A coloured cover for the outer side of a toy robot's right thigh. Positions are from the hip axis at the leg's seam plane: forward, down, outward; mm.

What it has to do and meet:
- Lie on the thigh's side face, which is 9.2 outward at the hip and leans out by 0.13 for each 1 down.
- Hide a 4.6 screw well that lies 1 forward and 18 down.
- Use the thigh's two openings: a round recess on the hip axis, 7.1 across with its floor 7.3 outward and a pilot hole in it, which narrows from 1.8 to 1.7 and opens 1.5 outward into the bore of the steel hip axle, whose end stands 1.2 outward; and a 2.65 hole that lies 1 forward and 31 down.
- Keep clear of the knee's round cheek, 9 in radius, centred 50 down.
- Stay on through five drops from 850 mm, and come off with a screwdriver for service.
- Colour that cannot chip.

We need 200,000 a year.

Colour that cannot chip means colour in the plastic, so this is a separate moulding in blue ABS and not paint on the thigh.

The plate is 2.4 mm thick and leans by atan 0.13 = 7.4°, so it lies flat on the side face. It runs from about 6 mm above the hip to 37.5 mm below, which covers the hidden screw and ends 3.5 mm above the knee's cheek. Its edge is bevelled.

One screw is enough if something else stops rotation. A 6.9 mm tube enters the recess on the hip axis and carries the head of a 2.2 x 6.5 mm tapping screw in a 4.6 mm well. The head bears 8.6 mm outward, so the screw's tip ends at 8.6 - 6.5 = 2.1 mm, 0.9 mm short of the hip axle; a screw 8 mm long would strike it. A 2.45 mm peg enters the lower hole with 0.2 mm of room and sets the angle. Tube, peg and well all point along the hip axis, not square to the leaning plate, so the piece pulls straight from its mould and pushes straight onto the thigh.

Three slanting grooves, 1.1 mm deep, decorate the face and leave 1.3 mm beneath.

The part in FreeCAD (millimetres):

```python
"""Right thigh panel, from the hip axis at the leg's seam plane: X aft, Y up. It is drawn with Z outward and then mirrored, so that outward is -Z in the result."""

import math
import FreeCAD as App
import Part
from FreeCAD import Vector

CLEAR_D = 2.4
WELL_D = 4.6
TUBE_D = 6.9
THIGH_SIDE = 9.2
THIGH_TAPER = 0.13
PANEL_PEG = (-1, -31)
PANEL_PEG_D = 2.45
PANEL = [(-2, 6.4, 3), (-6.6, 1.5, 6), (-10.4, -15.5, 1), (-11.8, -17, 1), (-13.4, -30, 7), (-7.5, -37.8, 6), (3, -37.8, 6), (9.4, -32, 7), (9.8, -4, 12), (5.5, 5.5, 4)]
PANEL_T, PANEL_SEAT = 2.4, 8.6
PANEL_SLOTS = [((3.5, -16.5 - 4.7 * k), (-4.5, -20.3 - 4.7 * k)) for k in range(3)]


def outline(corners, z=0.0, inset=0.0):
    """A closed outline at height z, set in by inset. A corner is (x, y, its own radius)."""
    points = [Vector(x, y, z) for x, y, _ in corners]
    hand = math.copysign(1, sum(a.x * b.y - b.x * a.y for a, b in zip(points, points[1:] + points[:1])))
    turns = []
    for corner, a, b, c in zip(corners, points[-1:] + points[:-1], points, points[1:] + points[:1]):
        u, v = (b - a).normalize(), (c - b).normalize()
        b = b + Vector(0, 0, hand).cross(u + v) * (inset / (1 + u.dot(v)))
        radius = max(corner[2] - inset * math.copysign(1, u.cross(v).z * hand), 0.15)
        half = u.getAngle(v) / 2
        reach = radius * math.tan(half)
        start, end = b - u * reach, b + v * reach
        chord = (start + end) * 0.5
        middle = chord + (b - chord) * (math.cos(half) / (1 + math.cos(half)))
        turns.append((start, middle, end))
    edges = []
    for (start, middle, end), following in zip(turns, turns[1:] + turns[:1]):
        edges.append(Part.Arc(start, middle, end).toShape())
        edges.append(Part.LineSegment(end, following[0]).toShape())
    return Part.Wire(edges)


def stack(corners, *levels):
    """An outline carried through levels (z, inset)."""
    return Part.makeLoft([outline(corners, z, inset) for z, inset in levels], True, True)


def prism(corners, z0, z1, draft):
    """An outline at z0, drawn to z1 and narrowing by draft degrees."""
    return stack(corners, (z0, 0), (z1, abs(z1 - z0) * math.tan(math.radians(draft))))


def post(at, d, z0, z1, draft=0.6):
    """A boss or core pin, d across at its tip z0 and growing by its draft toward z1."""
    height = z1 - z0
    return Part.makeCone(d / 2, d / 2 + height * math.tan(math.radians(draft)), height, Vector(at[0], at[1], z0))


def slot(a, b, width):
    """The corners of a round-ended slot from a to b."""
    a, b = Vector(a[0], a[1], 0), Vector(b[0], b[1], 0)
    way = (b - a).normalize() * (width / 2)
    side = Vector(-way.y, way.x, 0)
    return [(p.x, p.y, width * 0.48) for p in (a - way - side, b + way - side, b + way + side, a - way + side)]


PANEL_PLANE = App.Placement(Vector(0, 0, THIGH_SIDE), App.Rotation(Vector(1, 0, 0), -math.degrees(math.atan(THIGH_TAPER))))


def thigh_panel():
    tilt = PANEL_PLANE.toMatrix()
    panel = stack(PANEL, (0.02, 0), (1.2, 0.25), (PANEL_T, 1.3)).transformed(tilt)
    panel = panel.multiFuse([
        post((0, 0), TUBE_D, PANEL_SEAT - 1.3, THIGH_SIDE + 1),
        post(PANEL_PEG, PANEL_PEG_D, 10.6, 14.8, 0.5),
    ]).removeSplitter()
    cuts = [
        post((0, 0), WELL_D, PANEL_SEAT, 20),
        Part.makeCylinder(CLEAR_D / 2, 120, Vector(0, 0, -60)),
    ]
    cuts += [prism(slot(a, b, 2.4), PANEL_T + 0.3, PANEL_T - 1.1, 15).transformed(tilt) for a, b in PANEL_SLOTS]
    for tool in cuts:
        panel = panel.cut(tool)
    return panel.removeSplitter()


part = thigh_panel()

result = part.mirror(Vector(0, 0, 0), Vector(0, 0, 1))
Part.show(result)
```
